A 280 W server processor gives its heat to a copper base, 78 mm wide and 119 mm long, and this part passes it on to the air. It stands on the base's flat top. Four screws with 8 mm heads stand at ±27 mm across and ±53 mm along from the base's middle, and a driver must reach them from above. Memory sockets on both sides leave 86 mm of width, and the cover is 67 mm above the base. Fans blow air of up to 35 °C along the base's length, and a baffle will be cut to fit closely round the part. 3,000 a year.

Surface is what counts, so I fill the space with thin sheet: 43 fins of 0.4 mm aluminium at 1.8 mm pitch, 60 mm high and 92 mm long. The length leaves 3 mm to the screw heads at each end, and the 76 mm width stays on the base.

Both sides of all fins make 43 x 2 x 92 x 60 mm = 0.47 m². With 40 W/m²K assumed, and fins this tall and thin working at about half effect, 280 W needs nearly 30 K between base and air. That has to be tested.

Each fin is stamped with a flange along its lower and upper edge, as long as the gap is wide, and hooks to the next. The lower flanges form a closed floor that is soldered to the base, and the upper ones keep the air in its 1.4 mm channels. Solder doesn't wet bare aluminium, so the stack is nickel-plated.

CAD program (CadQuery, mm):

```python
"""Fin stack. X runs along the base's length from its middle, Y up from the base's top, Z across from the first fin's outer face."""

import cadquery as cq

FIN_T, FIN_PITCH, FINS, FIN_L, FIN_H = 0.4, 1.8, 43, 92, 60
FIN_W = (FINS - 1) * FIN_PITCH + FIN_T

gaps = (
    cq.Workplane("YZ", origin=(-FIN_L / 2, FIN_H / 2, FIN_W / 2))
    .rarray(1, FIN_PITCH, 1, FINS - 1)
    .rect(FIN_H - 2 * FIN_T, FIN_PITCH - FIN_T)
    .extrude(FIN_L)
)

fins = cq.Workplane("XY").box(FIN_L, FIN_H, FIN_W, centered=(True, False, False)).cut(gaps)

result = fins
```
